- Fixes a latch lever to a lantern's door so that it turns freely but can't come off.
- Datum: the door stile's front face, on the pivot axis.
- Stile: 0.76 mm copper, 3.1 mm hole.
- Spring washer: for a 4 mm shaft, working height 0.7 mm, between stile and lever.
- Lever: 1.9 mm thick, 4.2 mm hole. It must stay free however hard the part is fixed.
- Behind the stile: a glass pane whose edge can come within 2.75 mm of the axis.
- Load: a 10 N pull on the door, through the lever.
- Seen from the front among round copper rivet heads 5.3 mm across. Outdoors.
- 400 a year.

A plain rivet would clamp the lever as its tail is closed, so this one has a shoulder. It is 4 mm in diameter and 2.6 mm long: 1.9 mm for the lever and 0.7 mm for the washer. The shoulder seats on the stile round the 3.1 mm hole and takes the riveting force, and the lever keeps its spring load and 0.2 mm of play.

Head, shoulder and 3 mm shank are turned in one set-up from copper. It matches the rivets around it and spreads cold without cracking, where free-cutting brass might split.

The domed head is 5.6 mm across, which covers the lever's hole by 0.7 mm all round. The tail is upset to 4.5 mm, so its 2.25 mm radius stays 0.5 mm from the pane at its nearest.

CAD program (OpenSCAD, mm):

```openscad
// Pivot rivet. A shoulder rivet; its head bears on z = 0, and the datum, the stile's front face, is at z = -2.6.

$fn = 96;

T = 0.76;
RIVET_D = 3;
STRIP = 1.9;
WAVE_GAP = 0.7;
PIVOT_HEAD_D = 5.6;
RIVET_HEAD_H = 1.8;
PIVOT_D = 4;
PIVOT_TAIL_D = 4.5;
PIVOT_TAIL_H = 1.5;
tail_set = true;

shoulder = STRIP + WAVE_GAP;
r = PIVOT_HEAD_D / 2;
dome_r = (pow(r, 2) + pow(RIVET_HEAD_H, 2)) / (2 * RIVET_HEAD_H);
dome_angle = asin(r / dome_r);
dome_steps = 24;
d = tail_set ? PIVOT_TAIL_D : RIVET_D;

tail_top = -shoulder - T;
tail_end = tail_top - PIVOT_TAIL_H * pow(PIVOT_TAIL_D / d, 2);

rotate_extrude()
    polygon(concat(
        [
            [0, tail_end],
            [d / 2, tail_end],
            [d / 2, tail_top],
            [RIVET_D / 2, tail_top],
            [RIVET_D / 2, -shoulder],
            [PIVOT_D / 2, -shoulder],
            [PIVOT_D / 2, 0],
            [r, 0]
        ],
        [
            for (i = [1 : dome_steps])
                let (a = dome_angle * (1 - i / dome_steps))
                [dome_r * sin(a), RIVET_HEAD_H - dome_r + dome_r * cos(a)]
        ]
    ));
```
